In the buoyancy drive of an ocean float, this rod pushes the oil piston. Heights count from the face that meets the piston.

- Piston end: an M24 x 1.5 stud, 11 mm long, enters the rod.
- Other end, 232 mm up: a guide piston with an M28 x 1.5 thread, free for 16 mm.
- The drive screw, 20 mm across, comes down the middle of the rod to 15 mm above the datum when the piston is fully in.
- The rod runs in a 38 mm bore without touching it.
- Thrust 22.9 kN at depth and 28.3 kN at the motor's limit, always in compression at depth.
- Air must not be trapped as the screw enters.
- It must be possible to hold the rod while tightening either end.
- Dry inside the hull; every gram counts. 720 a year.

The screw has to dip into the rod, so it is a tube. A 22 mm bore leaves 1 mm round the screw, and 34 mm outside leaves 2 mm to the cylinder.

Both ends stay at 34 mm, because the load passes through their faces. The smaller one, round the M28 thread, has 292 mm2 and sees 97 MPa at 28.3 kN. Between the ends I turn the tube down to 28 mm to save weight. That leaves 236 mm2, so 97 MPa at depth and 120 at the limit, which 6061-T6 takes with half its strength in hand. Buckling is far off: pi² x 70 000 x 18 670 / 232² = 240 kN.

The lower end has a 15 mm threaded mouth and the upper one a 13 mm thread, each with a relief so that the faces close fully. A 6 mm cross hole near the top does two jobs: it lets the air out and takes a pin spanner. Drawn tube needs only turning, threading and one drilling jig.

The part in CadQuery (millimetres):

```python
"""Piston rod. Hollow, so that the screw dips into it; the cross hole takes a pin spanner and lets the air out."""

import cadquery as cq

RELIEF_W, RELIEF_UNDER, RELIEF_OVER = 3, 2.4, 0.4  # thread reliefs: width, under a male and over a female diameter
ROD_WAIST_D = 28
ROD_END_L = 14
ROD_HOLE_D = 6
PISTON_THREAD_D = 24
ROD_D, ROD_BORE, ROD_L, ROD_THREAD_L, ROD_MOUTH_L = 34, 22, 232, 13, 15
SLIDER_THREAD_D = 28
THREAD_CHAMFER = 1


def turned(*corners):
    """A round piece about the z axis from the corners (diameter, z) of its half section."""
    return cq.Workplane("XZ").polyline([(d / 2, z) for d, z in corners]).close().revolve(360, (0, 0), (0, 1))


def waist(d, waist_d, start, end):
    """Corners of what is turned away between a tube's ends, to save weight."""
    ramp = d - waist_d
    return (d, start), (waist_d, start + ramp), (waist_d, end - ramp), (d, end)


top = ROD_L + ROD_THREAD_L
relief_d = SLIDER_THREAD_D - RELIEF_UNDER

outside = turned(
    (0, 0),
    (ROD_D, 0),
    *waist(ROD_D, ROD_WAIST_D, ROD_END_L, ROD_L - ROD_END_L),
    (ROD_D, ROD_L),
    (relief_d, ROD_L),
    (relief_d, ROD_L + RELIEF_W),
    (SLIDER_THREAD_D, ROD_L + RELIEF_W),
    (SLIDER_THREAD_D, top - THREAD_CHAMFER),
    (SLIDER_THREAD_D - 2 * THREAD_CHAMFER, top),
    (0, top),
)

# female thread with its relief, then the bore
inside = turned(
    (0, 0),
    (PISTON_THREAD_D, 0),
    (PISTON_THREAD_D, ROD_MOUTH_L - RELIEF_W),
    (PISTON_THREAD_D + RELIEF_OVER, ROD_MOUTH_L - RELIEF_W),
    (PISTON_THREAD_D + RELIEF_OVER, ROD_MOUTH_L),
    (ROD_BORE, ROD_MOUTH_L),
    (ROD_BORE, top),
    (0, top),
)

cross_hole = (
    cq.Workplane("XZ", origin=(0, 0, ROD_L - ROD_END_L / 2))
    .circle(ROD_HOLE_D / 2)
    .extrude(ROD_D, both=True)
)

result = outside.cut(inside).cut(cross_hole)
```
